A hose conduit runs up the outside of a robot's upper arm, above a cable sleeve. We need the bridge that carries the conduit's lower clamp over the sleeve.

Datum: the middle of four M12 bosses, at 88 mm to each side and 72 mm up and down the arm.

- The conduit's axis is 135 mm above the bosses. Its clamp's foot is 80.5 mm below that axis.
- The clamp has two M6 x 16 screws on the centre line, 41 mm up and 35 mm down the arm. They go in from outside through its 8 mm foot, with no access behind.
- The 42 mm sleeve passes beneath at a slant. Its axis is 25 mm above the bosses, and it stays within 57 mm of the centre line.
- The conduit can pull with 200 N along the arm.
- Painted, indoors. 1,500 a year.

The clamp's foot fixes the height: 135 − 80.5 = 54.5 mm. A strip bent to a hat section gives that height in one piece, with four bends and no welding.

In 6 mm S235 the underside is 48.5 mm above the bosses. The sleeve's top is at 46 mm, which leaves 2.5 mm. But with their heads straight on the foot, the clamp's screws would stand 16 − 8 − 6 = 2 mm out below, only 0.5 mm from the sleeve, and could chafe it. So each gets a 1.6 mm washer under its head, which leaves 2.1 mm.

With legs 114 mm apart inside, or 57 mm from the centre line, the slanting sleeve would have no room left at the part's lower end and would rub on a leg. So the legs stand 122 mm apart inside, or 61 mm from the centre line, which leaves 4 mm.

The brims reach 108 mm to each side, with 13.5 mm holes for the M12 screws, whose heads clear the bends. The part is 184 mm long, so the feet are 144 mm apart along the arm. The conduit's pull tips it with 200 N × 135 mm = 27 N m, or under 200 N at the feet.

The clamp's M6 threads are cut straight into the 6 mm top, since no nut could be held beneath.

CAD program (build123d, mm):

```python
"""Lower saddle. It stands on the bosses at z = 0, and y runs down the arm."""

import math
from collections import namedtuple
from build123d import *

X, Y, Z = Vector(1, 0, 0), Vector(0, 1, 0), Vector(0, 0, 1)
ORIGIN = Vector(0, 0, 0)
STOCK = 4  # on the machined faces of castings
LEAD = 0.8  # lead-in chamfer of seats
PITCH = {3: 0.5, 4: 0.7, 5: 0.8, 6: 1, 8: 1.25, 10: 1.5, 12: 1.75, 16: 2, 20: 2.5, 24: 3}
CLEAR = {3: 3.4, 4: 4.5, 5: 5.5, 6: 6.6, 8: 9, 10: 11, 12: 13.5, 16: 17.5, 20: 24}
Holes = namedtuple("Holes", "points way d depth kind pitch", defaults=("drilled", None))
Seat = namedtuple("Seat", "at way d high bore fit", defaults=(0, False))
Flat = namedtuple("Flat", "at way along long wide high", defaults=(2 * STOCK,))
Slot = namedtuple("Slot", "at way along d depth")
SLOT_FLOAT = 1
Strip = namedtuple("Strip", "path t y0 y1")


def plan(z):
    return Plane.XY.offset(z)


def side(y):
    return Plane.XZ.offset(-y)


def facing(at, way):
    """The plane through at that looks along way; its own x is up, or forward if it lies level."""
    return Plane(at, x_dir=X if abs(way.Z) > 0.9 else Z - way * way.Z, z_dir=way)


def grid(xs, ys, zs):
    return [Vector(x, y, z) for x in xs for y in ys for z in zs]


def outline(points, plane):
    """A closed outline through (u, v) or (u, v, corner radius)."""
    with BuildSketch(plane, mode=Mode.PRIVATE) as sketch:
        Polygon(*[p[:2] for p in points], align=None)
        for u, v, *radius in points:
            if radius:
                fillet(sketch.vertices().sort_by_distance((u, v, 0))[0], radius[0])
    return sketch.sketch


def belt(circles, plane, inset=0):
    """The outline of a belt laid anticlockwise round circles (u, v, radius); a negative radius is a hollow."""
    circles = [(Vector(u, v), r - inset) for u, v, r in circles]
    pairs = list(zip(circles, circles[1:] + circles[:1]))
    leaves = [math.atan2((b - a).Y, (b - a).X) - math.acos((p - q) / (b - a).length) for (a, p), (b, q) in pairs]
    with BuildSketch(plane, mode=Mode.PRIVATE) as sketch:
        with BuildLine():
            for k, ((a, p), (b, q)) in enumerate(pairs):
                wrap = (leaves[k] - leaves[k - 1]) % math.copysign(math.tau, p)
                ways = [Vector(math.cos(t), math.sin(t)) for t in (leaves[k - 1], leaves[k - 1] + wrap / 2, leaves[k])]
                ThreePointArc(*[a + w * p for w in ways])
                Line(a + ways[2] * p, b + ways[2] * q)
        make_face()
    return sketch.sketch


def oblong(u0, u1, v0, v1, r):
    return [(u0 + r, v0 + r, r), (u1 - r, v0 + r, r), (u1 - r, v1 - r, r), (u0 + r, v1 - r, r)]


def turned(profile, at=ORIGIN, way=Z, mode=Mode.ADD):
    """Revolves (radius, height) about way through at."""
    across = facing(at, way).x_dir
    return revolve(outline(profile, Plane(at, x_dir=across, z_dir=across.cross(way))), Axis(at, way), mode=mode)


def slab(circles, view, start, end, mode=Mode.ADD):
    return extrude(belt(circles, view(start)), abs(end - start), dir=(view(end).origin - view(start).origin).normalized(), mode=mode)


def brick(x0, x1, y0, y1, z0, z1, mode=Mode.ADD):
    with Locations(((x0 + x1) / 2, (y0 + y1) / 2, (z0 + z1) / 2)):
        return Box(abs(x1 - x0), abs(y1 - y0), abs(z1 - z0), mode=mode)


def core_hole(holes):
    """Diameter and full depth of the hole that is drilled for a tap."""
    pitch = holes.pitch or PITCH[holes.d]
    return round(holes.d - pitch + 0.01, 1), holes.depth + 2 * pitch


def cutters(cut):
    """What a flat, a slot, a seat or a set of holes takes away."""
    with BuildPart(mode=Mode.PRIVATE) as tool:
        if isinstance(cut, Flat):
            brick(-cut.long / 2, cut.long / 2, -cut.wide / 2, cut.wide / 2, 0, cut.high)
            planes = [Plane(cut.at, x_dir=cut.along, z_dir=cut.way)]
        elif isinstance(cut, Slot):
            slab([(s * SLOT_FLOAT, 0, cut.d / 2) for s in (-1, 1)], plan, 0, -cut.depth)
            planes = [Plane(cut.at, x_dir=cut.along, z_dir=cut.way)]
        elif isinstance(cut, Seat):
            r, h = cut.d / 2, cut.high
            turned([(0, 0), (r, 0), *([(r, h - LEAD), (r + 2 * LEAD, h + LEAD), (0, h + LEAD)] if cut.fit else [(r, h), (0, h)])])
            planes = [facing(cut.at, cut.way)]
        else:
            end = [(0, -cut.depth)]
            if cut.kind == "tapped":
                d, deep = core_hole(cut)
                end = [(d / 2, -cut.depth), (d / 2, -deep), (0, -deep - d / 2 * math.tan(math.radians(20)))]
            turned([(0, 0), (cut.d / 2, 0), (cut.d / 2, -cut.depth), *end])
            planes = [facing(p, cut.way) for p in cut.points]
    return [plane.location * tool.part.solid() for plane in planes]


def machine(*cuts):
    """Takes flats, slots and seats, then holes, off the piece being built. A dictionary holds the cuts by set-up."""
    cuts = [c for cut in cuts for c in (sum(cut.values(), []) if isinstance(cut, dict) else [cut])]
    faces = [[cut] for cut in cuts if isinstance(cut, (Flat, Slot)) or isinstance(cut, Seat) and cut.bore]
    spots = [cut for cut in cuts if isinstance(cut, Seat) and not cut.bore]
    for group in filter(None, [*faces, spots, [cut for cut in cuts if isinstance(cut, Holes)]]):
        add([tool for cut in group for tool in cutters(cut)], mode=Mode.SUBTRACT)


BALANCER_Y, BARREL_HALF = 178, 158
CHEEK_T = 42
CHEEK_Y = BALANCER_Y + BARREL_HALF + 0.5
CHEEK_FACE = CHEEK_Y + CHEEK_T
RAIL_HOLES = Holes(grid((0, 40), (CHEEK_FACE,), (466,)) + grid((-97, -147), (CHEEK_FACE,), (504,)), Y, 12, 20, "tapped")
ARM_FACE = 290
PAD_Y = ARM_FACE + 5
SADDLE_Z, SADDLE_SPAN, SADDLE_FEET = (330, 880), 88, ((-72, 72), (36,))
Plate = namedtuple("Plate", "t edge holes threads windows drilled", defaults=({}, {}, (), ()))
BEND_RADIUS = 1.25  # thicknesses, inside


def rounded(points, r=3):
    return [(*p, r)[:3] for p in points]


def pairs(us, vs):
    return [(u, v) for u in us for v in vs]


def folded(strip):
    """Adds a bent strip to the piece being built."""
    points = [Vector(p) for p in strip.path]
    ways = [(b - a).normalized() for a, b in zip(points, points[1:])]
    faces = {1: [], -1: []}
    for hand, corners in faces.items():
        for p, a, b in zip(points, ways[:1] + ways, ways + ways[-1:]):
            q, bend = p + Z.cross(a + b) * (hand * strip.t / 2 / (1 + a.dot(b))), a.cross(b).Z
            corners.append((q.X, q.Y, strip.t * (BEND_RADIUS + (bend * hand < 0))) if abs(bend) > 0.01 else (q.X, q.Y))
    extrude(outline(faces[1] + faces[-1][::-1], side(strip.y0)), strip.y1 - strip.y0, dir=Y)


def shifted(points, *places):
    return [(u + a, v + b) for a, b in places for u, v in points]


CONDUIT_RAIL_Y, CONDUIT_ARM_Y, CONDUIT_Z = 465, 430, 562
RAIL_CLAMPS = (-225, 80)
ARM_CLAMPS = (333, 905)
CLAMP_SCREWS = (-38, 38)
CONDUIT_RAIL = Plate(6, rounded([(172, 600), (172, 462), (134, 442), (-35, 442), (-67, 480), (-200, 480), (-200, 450), (-250, 450), (-250, 520), (-276, 530), (-276, 600)], 8),
                     {CLEAR[12]: [(p.X, p.Z) for p in RAIL_HOLES.points], 7: [(-226, 472)]}, {6: shifted(pairs(CLAMP_SCREWS, (CONDUIT_Z,)), *pairs(RAIL_CLAMPS, (0,)))})
CLAMP_FOOT = CONDUIT_RAIL_Y - CHEEK_FACE - CONDUIT_RAIL.t
SADDLE_T, SADDLE_H = 6, CONDUIT_ARM_Y - CLAMP_FOOT - PAD_Y


def hat(t, high, leg, brim, y0, y1):
    return Strip([(-brim, t / 2), (-leg, t / 2), (-leg, high - t / 2), (leg, high - t / 2), (leg, t / 2), (brim, t / 2)], t, y0, y1)


def saddle_holes(feet, clamp):
    return [Holes(grid((-SADDLE_SPAN, SADDLE_SPAN), feet, (SADDLE_T,)), Z, CLEAR[12], SADDLE_T), Holes(grid((0,), [clamp + y for y in CLAMP_SCREWS], (SADDLE_H,)), Z, 6, SADDLE_T, "tapped through")]


# The legs' inner faces are 61 from the centre line, 4 clear of the slanting sleeve
LOWER_SADDLE, LOWER_SADDLE_HOLES = hat(SADDLE_T, SADDLE_H, 64, 108, -92, 92), saddle_holes(SADDLE_FEET[0], SADDLE_Z[0] - ARM_CLAMPS[0])

with BuildPart() as saddle:
    folded(LOWER_SADDLE)
    slab(oblong(-108, 108, *LOWER_SADDLE[2:], 18), plan, 0, SADDLE_H, Mode.INTERSECT)
    machine(*LOWER_SADDLE_HOLES)

result = saddle.part
```
